- Soft stop between the two finger rings of hair cutting scissors: it ends each closing stroke without a click.
- It sits on a steel stud that rises from the side of one ring. The stud has a 2.7 mm ball centred 2.25 mm above the ring, on a 2 mm stem.
- The other ring must meet it 4.2 mm above the first.
- Stud and stop may be set 0.6 mm lower, and must not touch the ring below even then. That ring is 5 mm thick with rounded edges, and curves away lengthwise at R16.9.
- Squeeze: 20 N often, 60 N at worst. Much more than 0.4 mm of give would expose the cutting edges.
- Hair products, sweat, disinfectant.
- 4,000 a year, pushed on by hand.

The stop has to be quiet yet give little, so it is a thin skin of polyurethane over the steel ball: 0.6 mm at the top. I estimate 0.2 mm of give at 20 N and up to 0.45 mm at 60 N, to be tested. A solid rubber post 4.2 mm high would have seven times the depth to compress.

Clear TPU is injection moulded, parted at the foot. It stretches enough for the 2 mm mouth to strip off the core's ball and later to snap over the stud's.

The dome is 3.9 mm across and widens to 4.5 mm at the foot. The foot's rim stands 0.5 mm above the seat and its middle 0.6 mm. As the ring curves away under the rim, the cap can go down by the full 0.6 mm.

The part in CadQuery (millimetres):

```python
"""Bumper."""

import math
import cadquery as cq

BUMPER_D, BUMPER_FOOT_D, BUMPER_HEIGHT = 3.9, 4.5, 4.2
BUMPER_SKIN = 0.6  # over the ball: thin, so that a hard squeeze doesn't bare the edges
BUMPER_GAP, BUMPER_DISH = 0.5, 0.6  # under the foot's rim and its middle: room to be set 0.6 lower
BUMPER_THREAD = 2
BALL_RADIUS, BALL_AT = BUMPER_D / 2 - BUMPER_SKIN, BUMPER_HEIGHT - BUMPER_D / 2
BALL_NECK = (BUMPER_THREAD / 2, BALL_AT - math.sqrt(BALL_RADIUS**2 - (BUMPER_THREAD / 2) ** 2))

foot, dome = BUMPER_FOOT_D / 2, BUMPER_D / 2


def on_dome(degrees):
    angle = math.radians(degrees)
    return (dome * math.cos(angle), BALL_AT + dome * math.sin(angle))


result = (
    cq.Workplane("XZ")
    .moveTo(0, BUMPER_HEIGHT)
    .threePointArc(on_dome(46), on_dome(2))
    .tangentArcPoint((foot, BUMPER_GAP), relative=False)
    .lineTo(dome, BUMPER_GAP)
    .lineTo(BUMPER_THREAD / 2, BUMPER_DISH)
    .lineTo(*BALL_NECK)
    .threePointArc((BALL_RADIUS, BALL_AT), (0, BALL_AT + BALL_RADIUS))
    .close()
    .revolve(360, (0, 0, 0), (0, 1, 0))
)
```
